This part holds a wearable robot's battery and electronics on a belt, at the wearer's back. Datum: front face; x to the wearer's right, y up, z backward.

- Rear cover: rim corners (±48,−117), (±92,−43), (±92,52), (±77,66), radius 5; M3 screws (±70,59), (±43,−109).
- Battery: 112 × 68 × 20, centred (0,24). Its holders take 2.2 mm screws through the front at (±60,49), (±60,−24).
- Board: 88 × 80, centred (0,−58), M3 holes 76 × 68 apart.
- Right side, at (y,z): rocker (18,21), cut-out 19.4 × 13, 5 proud; 12 mm button (−7,20). Left: 8 mm jack (18,21).
- Cable socket, 14 mm, entered from below at x = 72, z = 17. Its plug is 54 long.
- Belt: 50 × 1.5. On the wearer's side of it lies a 62 × 70 plate, face centre (0,21.4,−22.8), tilted 10°, top forward; M3 threads 46 × 56 apart.
- Knocks, wipes, low weight. 100 yearly.

Light weight and knocks call for a thin, tough tray: PA12 with 1.8 mm walls, 40 mm deep, which leaves 18 mm above the battery for its foam pad and the rear cover's ribs. Printing forms the tilted belt seat and the undercut sides without a mould.

The side panels are sunk 4 mm, so the rocker stands out by only 1 mm where a door frame could knock it. They are 2 mm thick for the snap-in switch. The lower corners are stepped in up to y = −35, and the plug's upper half hangs inside the outline there. The socket's wall is 5 mm thick, because the cable pulls on it. A 3 mm flange behind these recesses keeps the rim whole for the rear cover.

A hollow saddle with 2 mm walls reaches forward to the belt. Its channel is 1.2 mm deep for 1.5 mm webbing, so the plate squeezes the belt by 0.3 mm. The four belt screws go in through tubes from inside the box, out of the patient's reach.

Posts with room for melted-in inserts carry board and cover.

The model, in CadQuery:

```python
"""Box body."""

import cadquery as cq

M3_HOLE = 3.4
WEBBING_W = 50
WEBBING_T = 1.5
HIP_BACK, BACK_R = (-14, -35), 130
BELT_BACK_X = HIP_BACK[0] - BACK_R
BELT_PLATE, BELT_SCREWS, BELT_SCREW_SEAT = (62, 70, 4), (46, 56), 4.3  # screwed from inside the box, so that the belt comes off to be washed
BOX_BACK, BOX_DROP, BOX_TILT = 162, 25, -10
SHIELD = [(48, -117), (92, -43), (92, 52), (77, 66)]
BOX_DEEP, BOX_WALL, BOX_FLANGE_T, BOX_CORNER_R = 40, 1.8, 3, 5
STEP_X, STEP_Y, PANEL_X, PANEL_Y, PANEL_T = 51, -35, 88, (-17, 38), 2
STEP_T = 5  # the wall that carries the socket
BOX_SCREWS = [(s * x, y) for s in (-1, 1) for x, y in ((70, 59), (43, -109))]
ROCKER_AT, BUTTON_AT, SOCKET_AT = (18, 21), (-7, 20), (72, 17)
ROCKER_CUT, BUTTON_HOLE, SOCKET_HOLE, JACK_HOLE = (19.4, 13), 12.4, 14.4, 8.4
HOLDER_SCREWS = [(60, 49), (60, -24)]
CONTROL_AT = (0, -58)
CONTROL_HOLES = (76, 68)
CONTROL_Z = 8.5
INSERT_DEEP = 7
BACKWARD = cq.Location(cq.Plane((0, 0, 0), (0, -1, 0), (-1, 0, 0)))
BOX_ON_BELT = cq.Location((-BOX_BACK, 0, -BOX_DROP), (0, 1, 0), BOX_TILT) * BACKWARD
SADDLE = cq.Plane(BOX_ON_BELT.inverse * cq.Location((BELT_BACK_X + WEBBING_T / 2, 0, 0)) * BACKWARD)  # the belt plate's face, seen from the box


def outline(corners, radius=0):
    """A polygon with rounded corners."""
    sketch = cq.Sketch().polygon(corners + corners[:1])
    if radius:
        sketch = sketch.vertices().fillet(radius)
    return sketch


def span(x0, x1, y0, y1, radius=0):
    return outline([(x0, y0), (x1, y0), (x1, y1), (x0, y1)], radius)


def both_sides(half):
    return half + [(-x, y) for x, y in reversed(half)]


def corners_of(pitch, centre=(0, 0)):
    return [(centre[0] + sx * pitch[0] / 2, centre[1] + sy * pitch[1] / 2) for sx in (-1, 1) for sy in (-1, 1)]


def panel(side, at):
    """On a sunk side panel, looking out."""
    return cq.Plane((side * PANEL_X, *at), (0, 1, 0), (side, 0, 0))


def pins(z, points, radius, height):
    """Upright cylinders that start at z."""
    return cq.Workplane("XY", origin=(0, 0, z)).pushPoints(points).circle(radius).extrude(height)


SOCKET_SEAT = cq.Plane((SOCKET_AT[0], STEP_Y, SOCKET_AT[1]), (1, 0, 0), (0, -1, 0))

(tip_x, tip_y), _, (side, shoulder), (top_x, top) = SHIELD
inside, step = PANEL_X - PANEL_T, STEP_X - BOX_WALL
room = [(tip_x - 2, tip_y + BOX_WALL), (step, tip_y + 7), (step, STEP_Y + BOX_WALL), (inside, STEP_Y + BOX_WALL), (inside, PANEL_Y[1] + 1), (side - BOX_WALL, PANEL_Y[1] + 4), (side - BOX_WALL, shoulder - 1), (top_x - 1, top - BOX_WALL)]

box = (
    cq.Workplane("XY")
    .placeSketch(outline(both_sides(SHIELD), BOX_CORNER_R))
    .extrude(BOX_DEEP)
    .faces("<Z")
    .edges()
    .fillet(2)
)
for s in (-1, 1):  # steps for the plug, and the sunk panels
    plug_step = span(s * STEP_X, s * 100, tip_y, STEP_Y, 2)
    sunk = outline([(s * PANEL_X, PANEL_Y[0]), (s * PANEL_X, PANEL_Y[1]), (s * 96, PANEL_Y[1] + 4), (s * 96, PANEL_Y[0] - 4)])
    for sketch in (plug_step, sunk):
        box = box.cut(cq.Workplane("XY").placeSketch(sketch).extrude(BOX_DEEP - BOX_FLANGE_T))

# saddle that clamps the belt against its plate
plate_x, plate_y = BELT_PLATE[:2]
rim = cq.Sketch().rect(plate_x, plate_y).vertices().fillet(7)
hollow = cq.Sketch().rect(plate_x - 4, plate_y - 4).vertices().fillet(5)
saddle = (
    cq.Workplane(SADDLE)
    .placeSketch(rim)
    .extrude(30)
    .cut(cq.Workplane(SADDLE).placeSketch(hollow).extrude(30))
    .union(cq.Workplane(SADDLE).pushPoints(corners_of(BELT_SCREWS)).circle(5.5).extrude(30))
    .cut(cq.Workplane("XY", origin=(0, 0, 1)).rect(300, 300).extrude(100))
)
box = (
    box.union(saddle)
    .cut(cq.Workplane(SADDLE).rect(100, WEBBING_W + 1).extrude(WEBBING_T - 0.3))
    .cut(cq.Workplane(SADDLE).pushPoints(corners_of(BELT_SCREWS)).circle(M3_HOLE / 2).extrude(BELT_SCREW_SEAT))
    .cut(cq.Workplane(SADDLE).workplane(offset=BELT_SCREW_SEAT).pushPoints(corners_of(BELT_SCREWS)).circle(3.3).extrude(30))
)

box = box.cut(cq.Workplane("XY", origin=(0, 0, BOX_WALL)).placeSketch(outline(both_sides(room), 2)).extrude(BOX_DEEP))

# thicker round the socket
box = box.union(
    cq.Workplane("XY", origin=(SOCKET_AT[0], STEP_Y + 1, 1))
    .box(2 * (PANEL_X - 1 - SOCKET_AT[0]), STEP_T - 1, 2 * SOCKET_AT[1] - 4, centered=(True, False, False))
)

control_screws = corners_of(CONTROL_HOLES, CONTROL_AT)
box = (
    box.union(pins(BOX_DEEP - INSERT_DEEP - 2, BOX_SCREWS, 5.8, INSERT_DEEP + 2))
    .union(pins(1, BOX_SCREWS, 2.5, BOX_DEEP - 1))
    .union(pins(1, control_screws, 3.75, CONTROL_Z - 1))
    .cut(pins(0, both_sides(HOLDER_SCREWS), 1.25, BOX_WALL))
    .cut(pins(BOX_DEEP - INSERT_DEEP, BOX_SCREWS, 2, INSERT_DEEP))
    .cut(pins(CONTROL_Z - INSERT_DEEP, control_screws, 2, INSERT_DEEP))
)

box = box.cut(cq.Workplane(panel(1, ROCKER_AT)).box(*ROCKER_CUT, 6))
for seat, d in ((panel(1, BUTTON_AT), BUTTON_HOLE), (panel(-1, ROCKER_AT), JACK_HOLE), (SOCKET_SEAT, SOCKET_HOLE)):
    box = box.cut(cq.Workplane(seat).circle(d / 2).extrude(STEP_T + 0.5, both=True))

result = box
```
